One lift motor on each side of a spraying drone stands on the rear wing, and this piece carries it from the spar. The spar is a horizontal 22 mm carbon tube. Measured from its axis, the wing's lower surface is 15.8 mm below, and the motor's seat has its underside 28.9 mm above. The seat slips over the top of this piece with a socket 36 mm across and 9 mm deep, and is held by three M3 screws pointing inward at 30°, 150° and 270° from the spar's axis, the last one at the front, 4.5 mm above its underside. Both wing skins have 36.25 mm holes here.

At peak the rotor pulls up with 114 N and twists with 5.2 N m. Motors get changed in the field, in wet and dusty conditions. Eighty a year.

The load has to go straight into the tube, not the skins, so the post rings the spar. It slides onto the tube and is bonded in a 22.2 mm cross bore. Over the bore's shadow, about 740 mm² in a round post, 114 N is only 0.15 MPa. The twist weighs more: it presses on the tube's sides, where the bore is 28 mm long, and 5.2 N m peaks there at about 6 × 5200 / (22 × 28²) = 1.8 MPa, still little for epoxy.

The socket and the skins' holes are round, which makes it a lathe job. Aluminium 6061-T6 holds M3 threads through repeated motor changes. The diameter is 35.94 mm, a close sliding fit in the 36 mm socket.

The top stands 37.9 mm above the spar's axis and fills the socket's 9 mm. The bottom ends 15.5 mm below it, just inside the wing's surface, leaving 4.4 mm of metal under the tube. A 22 mm bore, 10 mm deep, hollows the top; the three M3 holes break into it through a 7 mm wall, so they can be tapped right through.

The model, in CadQuery:

```python
"""Wing post."""

import cadquery as cq

SPAR_D = 22
POST_PLAY = 0.2
REAR_Y = 625
REAR_Z = 264
REAR_SPAR_Y = 67
REAR_SPAR_Z = 3.1
WING_ROTOR = (930, REAR_Y + REAR_SPAR_Y, 296)
SPIGOT_D = 36
SPIGOT_L = 9
SPIGOT_PLAY = 0.06
SEAT_SCREW_ANGLES = (30, 150, 270)
SEAT_SCREW_Z = 4.5
POST_BELOW, POST_BORE, POST_BORE_DEPTH = 15.5, 22, 10

EDGE = 0.5
WING_RISE = WING_ROTOR[2] - REAR_Z - REAR_SPAR_Z
rise = WING_RISE

top = rise + SPIGOT_L
piece = (
    cq.Workplane("XY", origin=(0, 0, -POST_BELOW))
    .circle((SPIGOT_D - SPIGOT_PLAY) / 2)
    .extrude(POST_BELOW + top)
    .edges("%CIRCLE")
    .chamfer(EDGE)
    .faces(">Z")
    .workplane(origin=(0, 0, top))
    .hole(POST_BORE, POST_BORE_DEPTH)
)

spar = cq.Workplane("YZ").circle((SPAR_D + POST_PLAY) / 2).extrude(SPIGOT_D, both=True)
piece = piece.cut(spar)

screw_start = POST_BORE / 2 - 1
screw = (
    cq.Workplane("YZ", origin=(screw_start, 0, rise + SEAT_SCREW_Z))
    .circle(3 / 2)
    .extrude(SPIGOT_D - screw_start)
)
for angle in SEAT_SCREW_ANGLES:
    piece = piece.cut(screw.rotate((0, 0, 0), (0, 0, 1), angle))

result = piece
```
